Background: an eight-sided landing deck lies on a welded aluminium frame, 40 mm high. This is the member at each short end.

Requirements, x from its middle, heights from its underside:
- outer edge 452 mm long; the neighbours, 40 mm wide, turn away by 45° at both ends;
- a 40 mm wide spine meets its inner face at x 0;
- the 3 mm deck lies on top, with M5 screws at x ±160;
- two sliding legs, 4 mm thick, cross it at x ±63, between heights 16 and 39; at the outer end of their travel they also rise through its top and the deck, over the outer 21 mm of its width;
- a hanger plate, 8 mm thick, 180 mm long and 25 mm deep, is joined to the underside about x 0;
- a hard landing puts 250 N on the middle.

Make 120 a year, as light as is sensible, since the lift carries it.

A 40 x 40 x 3 mm tube of 6063 gives the height and welds to the rest of the frame. Each end is sawn at 22.5°, half of the 45° turn, so the faces match the neighbours. The outer edge is then 452 mm and the inner one 419 mm.

The legs need a way through. Notches 10 mm wide are cut from the top down to height 14, which leaves 3 mm beside each leg and 2 mm under it. They take most of the section: what remains is a trough 14 mm high. On its own it would see about 70 MPa from 250 N on the middle. The hanger plate runs under both notches, out to x ±90, and makes the section deep again, so no thicker tube is needed.

A 3 mm wall is thin for M5 threads. The deck's two screws therefore get 7 mm holes for rivet nuts.

CAD program (CadQuery, mm):

```python
"""Pad end. Origin in the middle of the tube, y up and z inward: the underside lies on y = -20, the outer face on z = -20."""

import math
import cadquery as cq

STUD_HOLE = 7
TUBE = 40
DECK_Z, DECK_T = 630, 3
PAD_X = 546
PAD_CLIP = 320
PAD_LOW = DECK_Z - DECK_T - TUBE
PAD_WALL, SPINE_WALL = 3, 5
CARRIER_T = 4
CARRIER_HALF = 65
LEG_Y = CARRIER_HALF - CARRIER_T / 2
LEG_BAND = (4, 27)
LEG_NOTCH = 10
NOTCH_LOW = DECK_Z - LEG_BAND[1] - 2
BOTH = (1, -1)
HALF_TUBE = TUBE / 2
PAD_MITRE = 22.5
PAD_END_SCREWS = (-160, 160)

outer_length = 2 * (PAD_X - PAD_CLIP)
outer_x = outer_length / 2
inner_x = outer_x - TUBE * math.tan(math.radians(PAD_MITRE))
notch_floor = NOTCH_LOW - PAD_LOW - HALF_TUBE

# Box tube along x
bore = (
    cq.Workplane("YZ")
    .rect(TUBE - 2 * PAD_WALL, TUBE - 2 * PAD_WALL)
    .extrude(outer_x, both=True)
    .edges("|X")
    .fillet(1)
)
tube = (
    cq.Workplane("YZ")
    .rect(TUBE, TUBE)
    .extrude(outer_x, both=True)
    .edges("|X")
    .fillet(PAD_WALL + 1)
    .cut(bore)
)

# Mitred ends leave the face toward -z the longer
mitred = (
    cq.Workplane("XZ")
    .polyline([(-outer_x, -HALF_TUBE), (outer_x, -HALF_TUBE), (inner_x, HALF_TUBE), (-inner_x, HALF_TUBE)])
    .close()
    .extrude(TUBE, both=True)
)

# Holes for rivet nuts in the top face
rivet_holes = (
    cq.Workplane("XZ", origin=(0, HALF_TUBE, 0))
    .pushPoints([(u, 0) for u in PAD_END_SCREWS])
    .circle(STUD_HOLE / 2)
    .extrude(SPINE_WALL)
)

# Notches for the carrier legs, open at the top
notches = (
    cq.Workplane("XY")
    .pushPoints([(s * LEG_Y, (notch_floor + HALF_TUBE) / 2) for s in BOTH])
    .rect(LEG_NOTCH, HALF_TUBE - notch_floor)
    .extrude(TUBE, both=True)
)

result = tube.intersect(mitred).cut(rivet_holes).cut(notches)
```
